A sorting grapple's shell has to let rubble under 40 mm fall through and keep lumps over 80 mm. This piece closes the upper outer bay; there are four a machine, 160 a year.

The datum is the centre of the shell's curved back:

- A side plate and a rib, parallel, stand 233.5 mm apart. Both cover at least the radii from 435 to 640 mm in this bay.
- Two 146 mm tubes cross the bay, centred at 550 mm radius and 88 degrees, and at 548 mm and 21 degrees.

The grid fills the space between the four and is welded to them all. A sharp lump of a tonne may rest on one spot, so take 10 kN anywhere. Rubble scrapes over it all day.

Scraping and point loads both ask for hard plate: 12 mm wear steel of 450 HB. The slots are cut in the flat, then the plate is rolled to 512 mm outside radius. There the side plate and rib stand well proud of it on both faces and take the first knocks.

The arc is about 53 degrees, which butts against both tubes. Across the width, three slots with two 24 mm bars and 12 mm margins come out 54 mm wide each, between the 40 and 80 mm asked for.

A slot over the whole length would leave long, soft bars, so a 40 mm strap divides them into two rows, each slot about 194 mm long. With 10 kN at its middle, a bar held at both ends sees 10,000 × 194 / 8 / 576 = 421 MPa. That would bend S355, but not this plate. The ends keep 22 mm of solid plate for the welds at the tubes. Slot corners have 4 mm radii against cracks.

CAD program (build123d, mm):

```python
"""Upper grid, drawn about the centre of the back from 0 degrees; in the shell it is turned to start at UPPER_GRID_FROM, 27.9 degrees."""

from math import acos, atan2, cos, degrees, radians, sin
from build123d import *

def polar(radius, angle, centre=(0, 0)):
    return Vector(centre) + Vector(radius * cos(radians(angle)), radius * sin(radians(angle)))


def bearing_of(v):
    return degrees(atan2(v.Y, v.X))


def subtended(a, b, opposite):
    """The angle between sides a and b of a triangle."""
    return degrees(acos((a * a + b * b - opposite * opposite) / (2 * a * b)))


PLATE = 25
HUB_L = 70
SHIM_ROOM = 2
FORK_X = HUB_L / 2 + SHIM_ROOM  # from the middle of a hub to the plates beside it
WEB_X = 87  # inner face of the webs and of the lever plates
HUB_X = WEB_X + PLATE + FORK_X
SHELL_W = 840
BACK, BACK_R = Vector(198, -552), 645
NOSE_R = 95
TUBE_D = 146
UPPER_TUBE, CROSS_TUBE = polar(BACK_R - NOSE_R, 88, BACK), polar(548, 21, BACK)
GRID_T, GRID_BAR, GRID_MARGIN, GRID_STRAP, GRID_END, GRID_CORNER, GRID_SLOTS = 12, 24, 12, 40, 22, 4, 3
UPPER_GRID_R = 512
BUTT_GAP = 0.1
OUTER_BAY = SHELL_W / 2 - PLATE - HUB_X - PLATE / 2


def section(points):
    """Half the section of a round piece, from its (diameter, z) corners."""
    with BuildSketch(Plane.XZ) as half:
        with BuildLine():
            Polyline(*[(d / 2, z) for d, z in points], close=True)
        make_face()
    return half.sketch


def band(inner, outer, start, width):
    return section([(inner, start), (outer, start), (outer, start + width), (inner, start + width)])


def clear_of_tube(centre, radius, tube):
    """Angle from a tube's middle to where a rolled plate butts against it."""
    return max(subtended(r, (tube - centre).length, TUBE_D / 2 + BUTT_GAP) for r in (radius, radius - GRID_T / 2, radius - GRID_T))


UPPER_GRID_FROM = bearing_of(CROSS_TUBE - BACK) + clear_of_tube(BACK, UPPER_GRID_R, CROSS_TUBE)
UPPER_GRID_ARC = bearing_of(UPPER_TUBE - BACK) - clear_of_tube(BACK, UPPER_GRID_R, UPPER_TUBE) - UPPER_GRID_FROM


def grid_slots(radius, arc, width):
    """Each slot of a grid as (from, length) along the middle of the plate and (from, width) across it."""
    length = (radians(arc) * (radius - GRID_T / 2) - GRID_STRAP) / 2 - GRID_END
    wide = (width - 2 * GRID_MARGIN - (GRID_SLOTS - 1) * GRID_BAR) / GRID_SLOTS
    return [(GRID_END + row * (length + GRID_STRAP), length, GRID_MARGIN + k * (wide + GRID_BAR) - width / 2, wide)
            for row in range(2) for k in range(GRID_SLOTS)]


radius = UPPER_GRID_R
arc = UPPER_GRID_ARC
width = OUTER_BAY

inner, middle = 2 * (radius - GRID_T), radius - GRID_T / 2
with BuildPart() as plate:
    revolve(band(inner, 2 * radius, -width / 2, width), Axis.Z, arc)
    for start, length, z, wide in grid_slots(radius, arc, width):
        slot = band(inner - 2, 2 * radius + 2, z, wide).rotate(Axis.Z, degrees(start / middle))
        revolve(slot, Axis.Z, degrees(length / middle), mode=Mode.SUBTRACT)
    corners = [e for e in plate.edges().filter_by(GeomType.LINE) if abs(e.length - GRID_T) < 0.01 and abs(e.center().Z) < width / 2 - 1]
    fillet(corners, GRID_CORNER)

result = plate.part
```
